Shoulder housing of a six-axis arm. Datum: vertical axis at the first reducer's output face; x forward, y left, z up.

- Reducer output: 166 pilot; nine M8 on 150, at −37°, ±63°, ±93°, ±123°, ±153°; 8 mm pin at 0°.
- Fixed, to be cleared in turning: that reducer's case, 184 across up to z −7, and its screw heads, 217 across up to z −42; a stop pin, 25 across, on a 128.5 radius, up to z −16.
- First motor, shaft down: x −84, face z 58, spigot 95, four M8 on 130. Its 54 pinion drives a 120 gear at z 12 to 26, in grease.
- Fixed tube on the axis, its 45 seal track at z 26 to 44; shaft seal 62 × 8.
- Shoulder reducer: x 150, z 200, face y −15, looking right; body 160, sixteen M8 on 175. An identical motor enters from the left, face y 21.
- Buffers, 40 across, M8, 45 kN: (30, −41, 140) facing up; (130, −41, 80) facing forward.
- Stop bar 14 wide: x 116, z −30 to 24, M6 at z −4 and 14, 24 kN sideways.
- Lifting eye M12 above the shoulder; conduit clamp M6.
- Peak torques: 1,100 N m vertical, 1,029 shoulder.
- 300 yearly.

One casting holds both drives, so their seats are machined from common datums. A356 in sand suits 300 a year and a cored gear room, and keeps the turning mass low.

A drum 226 across covers the first reducer's output. Its gear room is 126 across, 3 clear of the gear. The M8 heads sink until 30 mm of metal is clamped. Tightened to 35 N m on hardened washers, nine screws clamp about 197 kN. Friction at 0.15 on a 75 radius then holds 2.2 kN m, twice the peak.

A neck leans forward to a shoulder disc, 196 across and 65 thick. The reducer sits in its right face and the motor in a cup on the left, with 36 between their faces. Blocks 36 thick back up the buffers. The stop bar lies in a milled slot, so that the slot's walls take the blow and not the screws. Outside walls have draft, and the main machined faces carry 3 mm of stock or more.

CAD program (build123d, mm):

```python
"""Turret. The origin lies on the vertical axis, 200 below the first reducer's output face."""

import functools
import math
from collections import namedtuple
from build123d import *

J2_X, J2_Z = 150, 400
PX, NX, PY, NY, PZ, NZ = (1, 0, 0), (-1, 0, 0), (0, 1, 0), (0, -1, 0), (0, 0, 1), (0, 0, -1)
UP = (Align.CENTER, Align.CENTER, Align.MIN)


def polar(radius, angle):
    return radius * math.cos(math.radians(angle)), radius * math.sin(math.radians(angle))


def spaced(count, first=0):
    return [first + k * 360 / count for k in range(count)]


def ring(centre, out, pcd, angles):
    """Points on a bolt circle in the face that looks along out. Angles count from y on x faces, and from x on the others."""
    u, v = (PY, PZ) if out[0] else (PX, PZ) if out[1] else (PX, PY)
    return [tuple(c + a * i + b * j for c, i, j in zip(centre, u, v)) for a, b in (polar(pcd / 2, angle) for angle in angles)]


def on(point, out, x=None):
    """The place of a piece that has its origin at point and its z along out."""
    return Plane(point, x_dir=x or (PY if out[0] else PX), z_dir=out).location


Holes = namedtuple("Holes", "kind d depth out at through pitch", defaults=[False, None])


def circle_of(kind, d, depth, out, centre, pcd, angles, through=False):
    return Holes(kind, d, depth, out, ring(centre, out, pcd, angles), through)


def faced(d, stock, out, at):
    """Round faces that are milled down to the points at."""
    return Holes("recess", d, stock, out, [tuple(c + stock * o for c, o in zip(p, out)) for p in at])


def mouths(row, under=0):
    """The chamfers of a row of holes, where the skin lies this far under its points."""
    return Holes("mouth", row.d, EDGE_BREAK, row.out, [tuple(c - under * o for c, o in zip(p, row.out)) for p in row.at])


def notch(out, *ends):
    """A mastering notch. Each axis has a pair, into which one key gauge drops when the axis stands at zero"""
    return Holes("notch", NOTCH_W, NOTCH_DEPTH + NOTCH_STOCK, out, [tuple(c + NOTCH_STOCK * o for c, o in zip(p, out)) for p in ends])


def grease_port(name, at, out, length):
    """A spot face, a thread M10 x 1 and a duct to the grease inside."""
    return {f"{name}_face": Holes("spot", 16, 5, out, [tuple(c + 5 * o for c, o in zip(at, out))]),
            name: Holes("tap", 10, 10, out, [at], False, 1), f"{name}_duct": Holes("drill", 8.5, length, out, [at], True)}


PITCH = {3: 0.5, 4: 0.7, 5: 0.8, 6: 1, 8: 1.25, 10: 1.5, 12: 1.75, 16: 2}
CLEAR = {3: 3.4, 4: 4.5, 5: 5.5, 6: 6.6, 8: 9, 10: 11, 12: 13.5, 16: 18}
LEAD_IN = 0.5
STOCK, DRAFT = 3, 2  # castings: machining stock, draft in degrees. The foundry delivers A356 as T6
EDGE_BREAK = 0.5  # chamfer of the cut edges that a hand or a cable meets
NOTCH_W, NOTCH_DEPTH, NOTCH_STOCK = 6, 3, 4  # mastering notches
CORNERS = spaced(4, 45)
Motor = namedtuple("Motor", "frame pcd screw flange spigot spigot_h shaft shaft_l stack brake cap cap_d")
MOTOR_110 = Motor(110, 130, 8, 12, 95, 5, 19, 45, 92, 43, 30, 76)
Reducer = namedtuple("Reducer", "od flange pcd angles screw body depth top out_z out_d out_pcd out_angles out_screw dowel", defaults=[None])
RED1 = Reducer(222, 15, 204, spaced(16, 11.25), 8, 184, 12, 58, 65, 166, 150, [-37] + [s * a for s in (1, -1) for a in (63, 93, 123, 153)], 8, 0)
RED2 = Reducer(190, 22, 175, spaced(16, 11.25), 8, 160, 12, 40, 45, 140, 106, [g + a for g in spaced(3, 90) for a in (-22, 0, 22)], 10, 30)
DOWEL_D, DOWEL_DEPTH = 8, 11  # a diamond pin on the bolt circle, at the angle dowel, clocks each link on its cycloidal reducer
Gear = namedtuple("Gear", "module teeth width")
PINION1 = Gear(1.5, 34, 16)
WHEEL1 = Gear(1.5, 78, 14)
Buffer = namedtuple("Buffer", "d length stud lever face y anvil")
BUFFER2 = Buffer(40, 40, 8, 120, 20, -41, 36)
ANVIL_STOCK = 4.5


def anvil_holes(name, buffer, at, out):
    """The spot face and the thread for a buffer."""
    return {f"{name}_face": Holes("spot", buffer.d + 1, ANVIL_STOCK, out, [tuple(c + ANVIL_STOCK * o for c, o in zip(at, out))]), name: Holes("tap", buffer.stud, 2 * buffer.stud + 2, out, [at])}


def dowel_hole(reducer, out, centre):
    return circle_of("ream", DOWEL_D, DOWEL_DEPTH, out, centre, reducer.out_pcd, [reducer.dowel])


BASE_H = 135
TUBE_D = 45
DRUM_R, SKIRT_Z, SKIRT_BORE, DRUM_TOP = 113, 160, 196, 250
TURRET_SEAT = BASE_H + RED1.out_z
GEAR_ROOM = 126
GEAR_ROOF = 232
MOTOR1_X, MOTOR1_Z = -PINION1.module * (PINION1.teeth + WHEEL1.teeth) / 2, 258
PAD_W, PAD_Z = 116, 200
SHOULDER_R, SHOULDER_Y, MOTOR2_Y, CUP2_D = 98, (-15, 50), 21, 162
NECK_POCKET = (104, 282, 54, 32, 14)  # cores the neck out behind the front anvil: x, z, width, height, corner
SEAL = (45, 62, 8)  # DIN 3760
DOG, DOG_X, DOG_Z, DOG_SCREWS, DOG_BOSS_W, DOG_BOSS_Z = (54, 14, 25), 116, 170, (26, 44), 64, 188  # the J1 dog: height, width, reach; its seat and its foot
SEATS2 = [((J2_X - BUFFER2.lever, BUFFER2.y, J2_Z - BUFFER2.face - BUFFER2.length), PZ), ((J2_X + BUFFER2.face - BUFFER2.length, BUFFER2.y, J2_Z - BUFFER2.lever), PX)]  # rear, front
TURRET_GRIP = 30
EYE_AT = (J2_X, 8, J2_Z + SHOULDER_R - 2)
CLAMP1_AT = (-7, -46)
SHOULDER_FACE = faced(2 * SHOULDER_R + 4, STOCK + 1, NY, [(J2_X, SHOULDER_Y[0], J2_Z)])
TURRET_HOLES = dict(
    pilot=Holes("seat", RED1.out_d, 4, NZ, [(0, 0, TURRET_SEAT - 4)]),
    bolts=circle_of("drill", CLEAR[RED1.out_screw], TURRET_GRIP + 1, NZ, (0, 0, TURRET_SEAT), RED1.out_pcd, RED1.out_angles, True),
    dowel=dowel_hole(RED1, NZ, (0, 0, TURRET_SEAT)),
    skirt=Holes("slot", 28, 20, NZ, [(-105, y, SKIRT_Z - 2) for y in (-40, 40)]),
    heads=circle_of("spot", 17, MOTOR1_Z - TURRET_SEAT - TURRET_GRIP, PZ, (0, 0, MOTOR1_Z), RED1.out_pcd, RED1.out_angles),
    seal=Holes("seat", SEAL[1], SEAL[2] + 1, NZ, [(0, 0, GEAR_ROOF)]),
    way=Holes("recess", TUBE_D + 9, 18, NZ, [(0, 0, GEAR_ROOF + SEAL[2] + 1)], True),
    ring1=Holes("recess", MOTOR_110.spigot + 5.4, 1.6, PZ, [(MOTOR1_X, 0, MOTOR1_Z)]),
    spigot1=Holes("seat", MOTOR_110.spigot, 4.4, PZ, [(MOTOR1_X, 0, MOTOR1_Z - 1.6)]),
    pinion=Holes("recess", 57, 44, PZ, [(MOTOR1_X, 0, MOTOR1_Z - 6)]),
    motor1=circle_of("tap", 8, 15, PZ, (MOTOR1_X, 0, MOTOR1_Z), MOTOR_110.pcd, CORNERS),
    clamp_face=Holes("spot", 20, 6, PZ, [(*CLAMP1_AT, DRUM_TOP + 5)]),
    clamp=Holes("tap", 6, 9, PZ, [(*CLAMP1_AT, DRUM_TOP - 1)]),
    seat=Holes("seat", RED2.body, RED2.depth + 1, NY, [(J2_X, SHOULDER_Y[0], J2_Z)]),
    case=circle_of("tap", RED2.screw, 20, NY, (J2_X, SHOULDER_Y[0], J2_Z), RED2.pcd, RED2.angles),
    pocket=Holes("slot", 20, 16, NY, ring((J2_X, SHOULDER_Y[0] - 1, J2_Z), NY, 2 * SHOULDER_R + 18, (120, 148))),
    **anvil_holes("rear_buffer", BUFFER2, *SEATS2[0]), **anvil_holes("front_buffer", BUFFER2, *SEATS2[1]),
    dog=Holes("slot", DOG[1], DOG[2] + 1, PX, [(DOG_X + DOG[2] + 1, 0, z) for z in (DOG_BOSS_Z - 2, DOG_Z + DOG[0] + 1)]),
    dog_screws=Holes("tap", 6, 12, PX, [(DOG_X, 0, DOG_Z + z) for z in DOG_SCREWS]),
    eye_face=Holes("spot", 32, 4, PZ, [(*EYE_AT[:2], EYE_AT[2] + 4)]),
    eye=Holes("tap", 12, 22, PZ, [EYE_AT]),
    zero1=notch(PY, (0, DRUM_R, SKIRT_Z), (0, DRUM_R, SKIRT_Z + 10)),
    zero2=notch(PX, *[(J2_X + SHOULDER_R, SHOULDER_Y[0] + y, J2_Z) for y in (-2, 6)]),
    motor_face=faced(CUP2_D - 10, STOCK + 1, PY, [(J2_X, MOTOR2_Y, J2_Z)]),
    ring2=Holes("recess", MOTOR_110.spigot + 5.4, 1.6, PY, [(J2_X, MOTOR2_Y, J2_Z)]),
    spigot2=Holes("seat", MOTOR_110.spigot, 4.4, PY, [(J2_X, MOTOR2_Y - 1.6, J2_Z)]),
    shaft2=Holes("recess", 50, 18, PY, [(J2_X, MOTOR2_Y - 6, J2_Z)], True),
    motor2=circle_of("tap", 8, 15, PY, (J2_X, MOTOR2_Y, J2_Z), MOTOR_110.pcd, CORNERS),
    **grease_port("fill1", (MOTOR1_X - PAD_W / 2 + 2, 0, 224), NX, 28),
    **grease_port("fill2", (J2_X + SHOULDER_R - 2, 6, J2_Z), PX, 73))
DRUM_BOLTS = [p for p in TURRET_HOLES["heads"].at if p[0] > MOTOR1_X + PAD_W / 2]  # those in front of the motor's pad
TURRET_HOLES |= dict(head_mouths=mouths(TURRET_HOLES["heads"]._replace(at=DRUM_BOLTS), MOTOR1_Z - DRUM_TOP + 0.2), eye_rim=mouths(TURRET_HOLES["eye_face"], 2.4), eye_mouth=mouths(TURRET_HOLES["eye"]))
OUT2_Y = SHOULDER_Y[0] - RED2.out_z


def side(y):
    """The plane at y whose sketch coordinates are x and z; it looks toward -y."""
    return Plane.XZ.offset(-y)


def lathe_section(points, plane=Plane.XZ):
    """Half the section of a round piece; a third number rounds that corner."""
    with BuildSketch() as section:
        Polygon(*[p[:2] for p in points], align=None)
        for p in points:
            if len(p) > 2:
                fillet(section.vertices().sort_by_distance((*p[:2], 0))[0], p[2])
    return plane * section.sketch


def slot_floor(row):
    start, end = (Vector(p) - Vector(row.out) * row.depth for p in row.at)
    with BuildSketch() as floor:
        SlotCenterToCenter((end - start).length, row.d)
    return Plane((start + end) / 2, x_dir=end - start, z_dir=row.out) * floor.sketch


def machine(*rows):
    """Cuts rows of holes into the part that is being built."""
    for row in rows:
        if row.kind in ("slot", "notch"):
            extrude(slot_floor(row), amount=row.depth, mode=Mode.SUBTRACT)
            if row.kind == "notch":
                loft([slot_floor(row._replace(d=row.d + 2 * (EDGE_BREAK + up), depth=NOTCH_STOCK - up)) for up in (-1, 2.5)], ruled=True, mode=Mode.SUBTRACT)
            continue
        r, mouth = row.d / 2, LEAD_IN * (row.kind == "seat")
        points = [(0, 0), (r + mouth, 0), *([(r, -mouth)] if mouth else []), (r, -row.depth)]
        if row.kind == "mouth":
            points = [(0, 2), (r + row.depth + 2, 2), (r - 1, -row.depth - 1)]
        if row.kind == "tap" and not row.through:  # the core hole runs on for three pitches
            pitch = row.pitch or PITCH[row.d]
            points += [(r - pitch / 2, -row.depth), (r - pitch / 2, -row.depth - 3 * pitch)]
        tip = 0.3 * row.d * (row.kind == "drill" and not row.through)
        tool = revolve(lathe_section([*points, (0, points[-1][1] - tip)]), Axis.Z, mode=Mode.PRIVATE)
        with Locations(*[on(p, row.out) for p in row.at]):
            add(tool, mode=Mode.SUBTRACT)


def drafted(outline, parting, low, high, draft=DRAFT, mode=Mode.ADD):
    """Extrudes an x-z outline both ways from the parting plane, to y = low and y = high, with draft."""
    halves = [extrude(side(parting) * outline, amount=parting - y, taper=draft, mode=Mode.PRIVATE) for y in (low, high)]
    add(halves[0] + halves[1], mode=mode)


def rim(part, axis, end):
    """The outer edges of the last (-1) or first (0) flat face along an axis."""
    return part.faces().filter_by(axis).sort_by(axis)[end].outer_wire().edges()


def level_face(part, plane):
    """The largest face that lies in a plane."""
    return part.faces().filter_by(plane).filter_by(lambda face: abs(plane.to_local_coords(face.center()).Z) < 0.001).sort_by(SortBy.AREA)[-1]


def break_rims(body, *planes):
    """Chamfers the outline of the machined face in each plane, on the part that is being built."""
    rims = [level_face(body.part, plane).outer_wire().edges() for plane in planes]
    chamfer([edge for edge in body.edges() if any(edge in outline for outline in rims)], EDGE_BREAK)


def corners(outline):
    """The vertices at which the sketch that is being built has a kink."""
    edges = outline.face().outer_wire().order_edges()
    kinks = [a @ 1 for a, b in zip(edges, [*edges[1:], edges[0]]) if (a % 1).get_angle(b % 0) > 1]
    return [v for v in outline.vertices() if any((Vector(v) - k).length < 0.01 for k in kinks)]


def blend(body, addition, radius):
    """Adds a solid to the part that is being built, and rounds the corner where the two meet."""
    skins = body.part.shell(), addition.shell()
    add(addition)
    fillet([edge for edge in body.edges() if all(skin.distance_to(edge @ 0.5) < 0.001 for skin in skins)], radius)


def anvil_outline(buffer, at, out, root=0):
    """The cast block behind a buffer, with stock for its spot face; root lengthens it along x into its housing."""
    along, middle = buffer.anvil + ANVIL_STOCK, Vector(at) - Vector(out) * (buffer.anvil - ANVIL_STOCK) / 2
    length, height = (along, buffer.d + 2) if out[0] else (buffer.d + 2, along)
    return window_outline(middle.X + root / 2, middle.Z, length + abs(root), height, 5)


def window_outline(u, v, width, height, corner):
    with BuildSketch() as window:
        with Locations((u, v)):
            RectangleRounded(width, height, corner)
    return window.sketch


@functools.cache
def turret_shape():
    right, left = SHOULDER_Y[0] - STOCK, SHOULDER_Y[1]
    with BuildSketch() as outline:  # shoulder disc on a neck that leans forward
        with Locations((J2_X, J2_Z)):
            Circle(SHOULDER_R)
        toe = polar(SHOULDER_R - 2, -35)
        Polygon((44, 190), (92, 190), (J2_X + toe[0], J2_Z + toe[1]), (62, J2_Z), (44, 280), align=None)
        (x, _, z), half = SEATS2[0][0], BUFFER2.d / 2 - 1  # bracket for the rear anvil
        Polygon((x - half, z - 1), (x - half, z - BUFFER2.anvil), (50, 268), (70, z - 1), align=None)
        fillet(corners(outline), 12)
    with BuildPart() as shoulder:
        drafted(outline.sketch, 0, right, left)
        fillet(rim(shoulder, Axis.Y, -1), 8)
        fillet(rim(shoulder, Axis.Y, 0), 2.5)
        extrude(side(left + 1) * window_outline(*NECK_POCKET), amount=22, taper=8, mode=Mode.SUBTRACT)
        cup, seat_r = CUP2_D / 2, RED2.body / 2 - STOCK
        with Locations(on((J2_X, 0, J2_Z), PY)):
            for points in ([(0, MOTOR2_Y + STOCK), (cup, MOTOR2_Y + STOCK, 4), (cup + 2, left + 1), (0, left + 1)], [(0, right), (seat_r, right), (seat_r - 1, right + RED2.depth + 1, 3), (0, right + RED2.depth + 1)]):
                add(revolve(lathe_section(points), Axis.Z, mode=Mode.PRIVATE), mode=Mode.SUBTRACT)
    with BuildPart() as turret:
        revolve(lathe_section([(0, SKIRT_Z - 9), (DRUM_R, SKIRT_Z + 1.5), (DRUM_R, DRUM_TOP - 2, 20), (0, DRUM_TOP + 4)]), Axis.Z)
        blend(turret, shoulder.part, 10)
        drafted(window_outline(MOTOR1_X, (PAD_Z + MOTOR1_Z + 5) / 2, PAD_W + 2, MOTOR1_Z + 5 - PAD_Z, 4), 0, -PAD_W / 2, PAD_W / 2, 1.5)
        drafted(window_outline(DOG_X, (DOG_BOSS_Z + DOG_Z + DOG[0]) / 2, 2 * DOG[2], DOG_Z + DOG[0] - DOG_BOSS_Z, 4), 0, -DOG_BOSS_W / 2, DOG_BOSS_W / 2)
        for (at, out), root in zip(SEATS2, (0, -6)):
            drafted(anvil_outline(BUFFER2, at, out, root), 0, OUT2_Y + 3, 20)
    return turret.part


@functools.cache
def turret_room():
    step = TURRET_SEAT - 4
    with BuildPart() as room:
        revolve(lathe_section([(0, SKIRT_Z - 14), (SKIRT_BORE / 2, SKIRT_Z - 14), (SKIRT_BORE / 2, step, 4), (GEAR_ROOM / 2, step), (GEAR_ROOM / 2, GEAR_ROOF, 3), (0, GEAR_ROOF)]), Axis.Z)
    return room.part


with BuildPart() as turret:
    add(turret_shape())
    add(turret_room(), mode=Mode.SUBTRACT)
    with Locations((MOTOR1_X, 0, MOTOR1_Z)):
        Box(PAD_W + 10, PAD_W + 10, 10, align=UP, mode=Mode.SUBTRACT)
    break_rims(turret, Plane.XY.offset(MOTOR1_Z))
    machine(SHOULDER_FACE, *TURRET_HOLES.values())

result = turret.part
```
